A robot gripper's outer link carries a sensor lead in an open groove along its outside face. The lead must be shut in and guided round the fingertip pivot. Lengths run along the link from its base pivot.

1. The link is 21 mm wide. Its face has a recess 16 mm wide and 1.6 mm deep, from 12 to 96 mm. It is open at 12 mm, where the link bends away, and closed at 96 mm, with corners of radius 2.6 mm.
2. The groove, 3.2 mm wide, runs down the middle of the recess and on to the tip.
3. M2 threads in the recess: at 34 mm, 4.7 mm to one side of the middle, and at 86 mm, 4.7 mm to the other.
4. The tip pivot is at 109 mm. The fingertip's boss turns there in a slot 11.2 mm wide and stands 0.5 mm above the link's face.
5. There is no load but handling. 100 are needed a year.

Two jobs meet in this piece: a flush lid over the groove and a guard over a moving boss. A folded strip would do the first only, and 100 a year don't pay for a mould, so I sinter both as one piece in PA12.

The lid is 15.6 mm wide and 1.6 mm thick, which leaves 0.2 mm at each side of the recess and lies flush. Two countersunk M2 screws hold it; their heads are about 1.2 mm deep and sink fully.

Toward the tip it rises into a hood, 2.3 mm high and as wide as the link, that ends 4 mm past the pivot. Over the boss I hollow the hood by 0.9 mm. The boss then turns with 0.4 mm of air, and 1.4 mm of nylon remains above the lead.

CAD program (FreeCAD, mm):

```python
"""Link cover. Shuts the lead in; its hood leads it round the tip pivot."""

import math
import FreeCAD as App
import Part
from FreeCAD import Vector

CLEAR = {1.6: 1.8, 2: 2.2, 3: 3.4, 4: 4.5, 5: 5.5, 6: 6.6}
SUNK_HEAD = {2: (4.48, 1.3), 3: (6.72, 2), 4: (8.96, 2.5), 5: (11.2, 3)}  # ISO 10642: head, key
LINK_L = 110
OUTER_T = 11
LINK_W = 21
KNEE = 14.3
OUTER_L = math.sqrt(LINK_L**2 - KNEE**2)
CLEVIS_W = 11.2
CLEVIS_DEPTH = 10
TIP_BOSS_R = 6
COVER_W, COVER_T, COVER_FROM, HOOD_H, HOOD_L, HOOD_PAST = 16, 1.6, 12, 2.3, 15, 4
COVER_SCREWS = [(-4.7, 34), (4.7, 86)]
X = Vector(1, 0, 0)


def rounded(shape, u, v, r):
    """Rounds the edge along y that runs through x = u, z = v."""
    middle = Vector(u, 0, v)
    return shape.makeFillet(r, [e for e in shape.Edges if e.CenterOfMass.distanceToPoint(middle) < 0.01])


def drilled(shape, points, way, d, depth):
    for p in points:
        shape = shape.cut(Part.makeCylinder(d / 2, depth, p, way))
    return shape


def countersunk(shape, points, way, size, depth):
    head = SUNK_HEAD[size][0]
    shape = drilled(shape, points, way, CLEAR[size], depth)
    for p in points:
        shape = shape.cut(Part.makeCone(head / 2, size / 2, (head - size) / 2, p, way))
    return shape


face, hood = KNEE + OUTER_T / 2, OUTER_L - HOOD_L

panel_w = COVER_W - 0.4
panel_l = OUTER_L - CLEVIS_DEPTH - 3.2 - COVER_FROM
cover = Part.makeBox(COVER_T, panel_w, panel_l, Vector(face - COVER_T, -panel_w / 2, COVER_FROM))
cover = cover.makeFillet(2.5, [e for e in cover.Edges if e.BoundBox.XLength > COVER_T / 2])

corners = [
    (face, hood - HOOD_H),
    (face + HOOD_H, hood),
    (face + HOOD_H, OUTER_L + HOOD_PAST),
    (face, OUTER_L + HOOD_PAST),
]
outline = Part.makePolygon([Vector(u, -LINK_W / 2, v) for u, v in corners + corners[:1]])
hood_solid = Part.Face(outline).extrude(Vector(0, LINK_W, 0))
hood_solid = rounded(hood_solid, face + HOOD_H, hood, 1.5)
hood_solid = rounded(hood_solid, face + HOOD_H, OUTER_L + HOOD_PAST, 0.8)
cover = cover.fuse(hood_solid).removeSplitter()

boss_room = TIP_BOSS_R - OUTER_T / 2 + 0.4
cover = cover.cut(Part.makeBox(2 * boss_room, CLEVIS_W, 2 * CLEVIS_DEPTH,
                               Vector(face - boss_room, -CLEVIS_W / 2, OUTER_L - CLEVIS_DEPTH)))
cover = countersunk(cover, [Vector(face, y, z) for y, z in COVER_SCREWS], -X, 2, COVER_T)

result = cover.removeSplitter()
Part.show(result)
```
